Torque for a mower's track, 45 N·m continuous and 89 N·m at peak, comes through a 25 mm shaft and must reach a 12 mm thick sprocket. Measured outboard from the end of the bearing's inner ring, the sprocket's middle lies at 41.2 mm and the shaft ends at 52.2 mm, with an M10 thread in its end. The shaft carries an 8 mm wide parallel key, 32 mm long, centred at 26.6 mm and standing 3 mm proud. The sprocket has a 40.3 mm bore and four 9 mm holes on a 60 mm circle, and comes off whenever a track is changed. Mud and water are constant. The yearly number is 1,000.

The sprocket must come off without disturbing the shaft, so the hub stays keyed in place and the sprocket bolts to its face. It is turned from free-cutting steel bar, broached for the key and zinc plated.

An 80 mm flange, 12 mm thick, puts its face 35.2 mm from the bearing, which centres the sprocket at 41.2 mm. A 40 mm spigot centres the disc, and four M8 threads in the flange take its bolts. The peak torque puts 7.1 kN on the key. Over its 24 mm straight length and 3 mm height that is 99 MPa, which this steel carries. The 45 mm body leaves 6.7 mm of wall behind the keyway, and the spigot 4.2 mm.

The hub is 53.2 mm long, 1 mm more than the shaft reaches, so a washer on the shaft's end clamps the hub against the bearing ring.

CAD program (build123d, mm):

```python
"""Sprocket hub."""

import math
from build123d import *

UCFL_I = 16  # height of the bearing's middle
UCFL_B = 34.1  # inner ring's length
UCFL_SHORT = 14.3  # inner ring from the middle to its short end
SIDE_X = 345  # outer face of the side plates
TRACK_X = 422
DISC_T = 12
SHAFT_D = 25
KEY_W = 8
KEY_RISE = 3.3
UCFL_TO = UCFL_I - UCFL_SHORT + UCFL_B
DRIVE_HUB_X, DRIVE_HUB_END = SIDE_X + UCFL_TO, TRACK_X + 12
DRIVE_HUB_D, DRIVE_FLANGE_D, DRIVE_FLANGE_T, DRIVE_PILOT, DRIVE_PCD = 45, 80, 12, 40, 60
CUT = Mode.SUBTRACT


def outline(points, plane=Plane.XY):
    """A polygon through (u, v), or (u, v, radius) for a round corner."""
    with BuildSketch(plane) as sketch:
        Polygon(*[p[:2] for p in points], align=None)
        for u, v, radius in [p for p in points if len(p) > 2]:
            fillet(sketch.vertices().sort_by_distance((u, v, 0))[0], radius)
    return sketch.sketch


def half(points):
    """Half the section (radius, z) of a round piece."""
    return outline(points, Plane.XZ)


def circles(d, places, plane=Plane.XY):
    with BuildSketch(plane) as sketch:
        with Locations(*places):
            Circle(d / 2)
    return sketch.sketch


def ring(pcd, count=4, start=45, at=(0, 0)):
    return [(at[0] + pcd / 2 * math.cos(a), at[1] + pcd / 2 * math.sin(a)) for a in (math.radians(start + k * 360 / count) for k in range(count))]


SPROCKET_BOLTS = ring(DRIVE_PCD, start=0)


def keyway(width, to):
    return outline([(-width / 2, 0), (width / 2, 0), (width / 2, to), (-width / 2, to)])


DRIVE_HUB_L, DRIVE_FACE = DRIVE_HUB_END - DRIVE_HUB_X, TRACK_X - DISC_T / 2 - DRIVE_HUB_X
SPROCKET_HUB = [(SHAFT_D / 2 + 0.5, 0), (DRIVE_HUB_D / 2 - 1, 0), (DRIVE_HUB_D / 2, 1), (DRIVE_HUB_D / 2, DRIVE_FACE - DRIVE_FLANGE_T), (DRIVE_FLANGE_D / 2 - 1, DRIVE_FACE - DRIVE_FLANGE_T),
                (DRIVE_FLANGE_D / 2, DRIVE_FACE - DRIVE_FLANGE_T + 1), (DRIVE_FLANGE_D / 2, DRIVE_FACE), (DRIVE_PILOT / 2, DRIVE_FACE), (DRIVE_PILOT / 2, DRIVE_HUB_L - 1), (DRIVE_PILOT / 2 - 1, DRIVE_HUB_L),
                (SHAFT_D / 2 + 0.5, DRIVE_HUB_L), (SHAFT_D / 2, DRIVE_HUB_L - 0.5), (SHAFT_D / 2, 0.5)]

with BuildPart() as part:
    revolve(half(SPROCKET_HUB))
    extrude(keyway(KEY_W, SHAFT_D / 2 + KEY_RISE), DRIVE_HUB_L, mode=CUT)
    extrude(circles(8, SPROCKET_BOLTS), DRIVE_HUB_L, mode=CUT)  # M8

result = part.part
```
